- Pivot bearing housing of a cart's steering handle, which swings 60° up and down.
- It crosses the handle's arm, a steel tube 50 mm wide along the pivot axis, through 32 mm holes in both walls.
- The arm swings between two plates 60 mm apart.
- A 20 mm pin runs through on two bushes, 23 mm outside and 25 mm long, one pressed in from each end.
- Load: 400 N sideways at the grips, 0.7 m from the pivot.
- Rain and dust; no regular greasing.
- 150 pieces a year.

The side load makes a moment of 280 N·m on the pin, so the bushes should sit as far apart as the fork allows. A length of 59.5 mm leaves 0.5 mm of total play between the plates and puts the bush centres 34.5 mm apart. Each bush then carries 8.1 kN, or 16 N/mm² on 20 × 25 mm.

I turn the piece from thick-walled S355 tube, which welds to the arm. The outside is 31.9 mm, to enter the 32 mm holes. Seats of 23 mm, 25 mm deep, leave a wall of about 4.5 mm.

Between the seats the bore stays at 21 mm. It clears the pin and forms a shoulder behind each bush.

The part in CadQuery (millimetres):

```python
"""Tiller sleeve."""

import cadquery as cq

TILLER_SLEEVE = (32, 59.5)
BUSHES = {20: (20, 23, 25), 30: (30, 34, 30), 40: (40, 44, 40)}  # ISO 3547: bore, seat, length


def half_section(points):
    """For a revolve about z, from (diameter, z)."""
    return cq.Workplane("XZ").polyline([(d / 2, z) for d, z in points]).close()


def bushed_tube(d, length, bush):
    """The half section of a tube with a seat for a bush at each end; between them it keeps the bore that it is sold with."""
    bore, seat, depth = bush
    end = length / 2
    half = [(d, end - 1), (d - 2, end), (seat + 1, end), (seat, end - 0.5), (seat, end - depth), ((bore + seat) // 2, end - depth)]
    return half_section(half + [(across, -z) for across, z in half[::-1]])


result = bushed_tube(TILLER_SLEEVE[0] - 0.1, TILLER_SLEEVE[1], BUSHES[20]).revolve(360, (0, 0, 0), (0, 1, 0))
```
